We need the support that holds a steering servo by its lug in a small robot car. The servo lies on its side, and one support stands behind each of its two lugs.

Take the tub's flat floor as height zero. The lug's screw axis is horizontal, 15.5 mm up. The lug's rear face is vertical and square to that axis, and the support bears against it. The servo's case stands 4 mm to one side of the axis, the tub's wall at least 6 mm to the other. Behind the lug there is 8.5 mm of free length. The floor is 2.5 mm thick and can be reached from below.

At full steering torque each support takes about 14 N sideways, 6 N up or down and 16 N fore or aft at the lug screw. The car is used indoors, and the servo must be replaceable. We build 200 supports a year.

The part is a small block with two fixings at right angles, so I keep it plain: 7.4 mm wide, 8 mm deep and 20 mm high, sintered in PA12. The width leaves 0.3 mm to the servo's case.

Both fixings are tapping screws in 2.3 mm pilots. One comes up through the floor into a hole 9 mm deep. The other goes through the lug at 15.5 mm and has the full 8 mm of depth. More than 5 mm of solid nylon separates the two holes, so the screws can't meet.

Sideways load gives 14 × 15.5 = 217 N mm at the foot. The full section there is 8 × 7.4² / 6 = 73 mm³, so the stress is about 3 MPa. The fore-and-aft load adds as much, and the pilot hole on the middle line changes either little. The upright edges are rounded by 1 mm. The block is symmetrical, so one shape serves both lugs.

The model, in CadQuery:

```python
"""Servo post. Stands on the tub's floor behind a lug of the servo."""

import cadquery as cq

PILOT = 2.3
TUB_FLOOR = 20.5
SERVO_Z = 31
SERVO_HOLES = (48, 10)
POST_DEPTH = 8

screw_z = SERVO_Z + SERVO_HOLES[1] / 2 - TUB_FLOOR
post = (
    cq.Workplane("XY")
    .box(2 * 3.7, POST_DEPTH, screw_z + 4.5, centered=(True, True, False))
    .edges("|Z")
    .fillet(1)
    .faces("<Z")
    .workplane(origin=(0, 0, 0))
    .hole(PILOT, 9)
    .faces("<Y")
    .workplane(origin=(0, 0, screw_z))
    .hole(PILOT)
)

result = post
```
